Design the piece that holds the laser head's cable where it leaves an engraver's arm. From here the cable arches freely to the moving head.

Datum: the arm's top face. The x axis runs along the arm's centre line from the rail's middle, and y points to the rear.

- The arm is 20 wide, with a groove along its top that takes M3 slot nuts.
- The cable is 5.5 across with a soft jacket. It comes up behind the arm and should pass at about x = 25, y = 15.5. It already has a plug on each end, so it can't be threaded through a closed hole.
- A trolley wheel, 24 in diameter and 11 wide, rolls along the arm's centre line. Its centre comes in as far as x = 33.5, 11 above the face.
- The wheel's axle nut passes behind it, 6.4 above the face.
- A stick-on bumper, 6 wide, 4 high and 2 thick, needs a face toward the trolley.
- 4,000 a year, no tooling.

The outline does all the work here, so I cut it by laser from 5 mm acrylic sheet. That height passes 1.4 mm under the axle nut and is enough for the bumper.

The plan is stepped. Over the arm the block ends at x = 22.5, just short of the wheel, and that end face takes the bumper, stuck on at y = 0. Behind y = 8 it runs on to x = 33, past the side of the wheel, which reaches only to 5.5.

The end face has to stand that close. At the height of the bumper's top edge, 4.5 above the face, the wheel comes in only to 33.5 - √(12² - 6.5²) = 23.4. On a block that ended at x = 15 the bumper would reach 17, stay 6.4 mm short and never meet the trolley. From 22.5 it reaches 24.5. The rubber then meets the wheel about 1 mm before its innermost point, and the acrylic still clears it by 0.6 mm.

The cable sits in an eye of 5.8 at (25, 15.5), open to the rear through a neck of 4.8. The soft 5.5 jacket squeezes through sideways and then stays in. Lengthwise the eye alone doesn't hold it: with 0.3 mm of play the cable would slide through, and a tug would reach the plug below. So a 2.5 mm nylon tie is drawn tight round the jacket just above the block and another just below, their heads turned away from the wheel. Round the jacket a tie is about 7.5 across, too wide for the eye, so the block takes the tug. A rebate 3 deep in the rear edge shortens that neck from 4.9 to 1.9 mm, which makes the push easier.

Two M3 screws, 11.5 apart in the top groove, keep the block from turning when the cable tugs.

The part in CadQuery (millimetres):

```python
"""Cable block."""

import cadquery as cq

END_T = 5
CLEAR_M3 = 3.4
BLOCK_FROM, BLOCK_STEP, BLOCK_TO = -5, 22.5, 33  # the bumper sticks to the step's end face, at y = 0
BLOCK_FRONT, BLOCK_REAR, BLOCK_CORNER = 8, 22, 1
BLOCK_SCREWS = (-1, 10.5)
BLOCK_EYE, BLOCK_EYE_D, BLOCK_NECK = (25, 15.5), 5.8, 4.8  # a nylon tie above and one below keep the cable from sliding
REBATE_X, REBATE_L, REBATE_DEEP = 21, 17, 3

outline = [
    (BLOCK_FROM, -BLOCK_FRONT), (BLOCK_STEP, -BLOCK_FRONT), (BLOCK_STEP, BLOCK_FRONT), (BLOCK_TO, BLOCK_FRONT),
    (BLOCK_TO, BLOCK_REAR), (BLOCK_FROM, BLOCK_REAR),
]
rebate = cq.Workplane("XY").center(REBATE_X, BLOCK_REAR).rect(REBATE_L, 2 * REBATE_DEEP).extrude(END_T)
eye = cq.Workplane("XY").center(*BLOCK_EYE).circle(BLOCK_EYE_D / 2).extrude(END_T)
neck = cq.Workplane("XY").center(*BLOCK_EYE).box(BLOCK_NECK, BLOCK_REAR, END_T, centered=(True, False, False))
screws = cq.Workplane("XY").pushPoints([(x, 0) for x in BLOCK_SCREWS]).circle(CLEAR_M3 / 2 + 0.1).extrude(END_T)

block = (
    cq.Workplane("XY")
    .polyline(outline).close()
    .extrude(END_T)
    .cut(rebate)
    .edges("|Z").fillet(BLOCK_CORNER)
    .cut(eye)
    .cut(neck)
    .cut(screws)
)

result = block
```
